- Six of these stand on a cabinet's table plate, three a side, and hold up the rails under the worktop: 360 a year.
- Heights are from the table. The rail's underside is at 422.5.
- Side covers: 1.5 mm sheets against the post's outer face, with M4 screws at heights 40, 210 and 380. At the middle post two sheets meet on its centre line, each screwed 10 from the seam. The front post uses only the forward row, the rear post only the rearward one.
- Rear cover: screwed to the rear posts at heights 60, 230 and 400, 10 inside the side sheet's inner face.
- Room: a machine base on rubber mounts begins 24.5 inside that face and needs 3 mm to sway.
- Loads: 500 N down from someone leaning on the worktop, and a 200 N sideways push at the top.

Room decides the section. Between side sheet and swaying base there is 24.5 - 3 = 21.5 mm, so the post may be 20 thick. Along the cabinet it is 40 wide, because at the middle post two sheets share the face and each gets about 20 mm of seat with its screws in the middle.

That is a stock S235 tube, 20 x 40 x 2, sawn to 422.5 and welded at both ends. The weakest place is at the lowest screw holes. Leaning gives 500 N / 185 mm² = 2.7 MPa there. The sideways push is worse: 200 N x 0.38 m = 76 N m over 1.12 cm³, or about 68 MPa, if one post takes it alone.

The side holes are tapped M4 through both walls, so one post fits left and right. Every post also has the three rear holes, though only the rear pair uses them. With 360 a year, one pattern is simpler than three.

CAD program (CadQuery, mm):

```python
"""Upper post."""

import cadquery as cq

SHEET = 1.5
DECK = 1155
FRAME_TOP = 685
TABLE_T = 6
TABLE_TOP = FRAME_TOP + TABLE_T
LIGHT_TUBE, LIGHT_WALL = (20, 40), 2  # the frame under the covers
UNDER_DECK = DECK - SHEET
UPPER_H = UNDER_DECK - LIGHT_TUBE[1] - TABLE_TOP
UPPER_SCREW_ZS, UPPER_SCREW_OFF = (40, 210, 380), 10
UPPER_REAR_SCREWS = [(0, z + 20) for z in UPPER_SCREW_ZS]


def box_tube(size, wall, length):
    outer = (
        cq.Workplane("XY")
        .rect(*size)
        .extrude(length)
        .edges("|Z")
        .fillet(wall + 1)
    )
    bore = (
        cq.Workplane("XY")
        .rect(size[0] - 2 * wall, size[1] - 2 * wall)
        .extrude(length)
        .edges("|Z")
        .fillet(1)
    )
    return outer.cut(bore)


side_screws = (
    cq.Workplane("YZ")
    .pushPoints([(y, z) for y in (-UPPER_SCREW_OFF, UPPER_SCREW_OFF) for z in UPPER_SCREW_ZS])
    .circle(4 / 2)
    .extrude(LIGHT_TUBE[0], both=True)
)
# the rear screws go through the +Y wall only
rear_screws = (
    cq.Workplane("XZ")
    .pushPoints(UPPER_REAR_SCREWS)
    .circle(4 / 2)
    .extrude(-LIGHT_TUBE[1])
)

post = box_tube(LIGHT_TUBE, LIGHT_WALL, UPPER_H).cut(side_screws).cut(rear_screws)

result = post
```
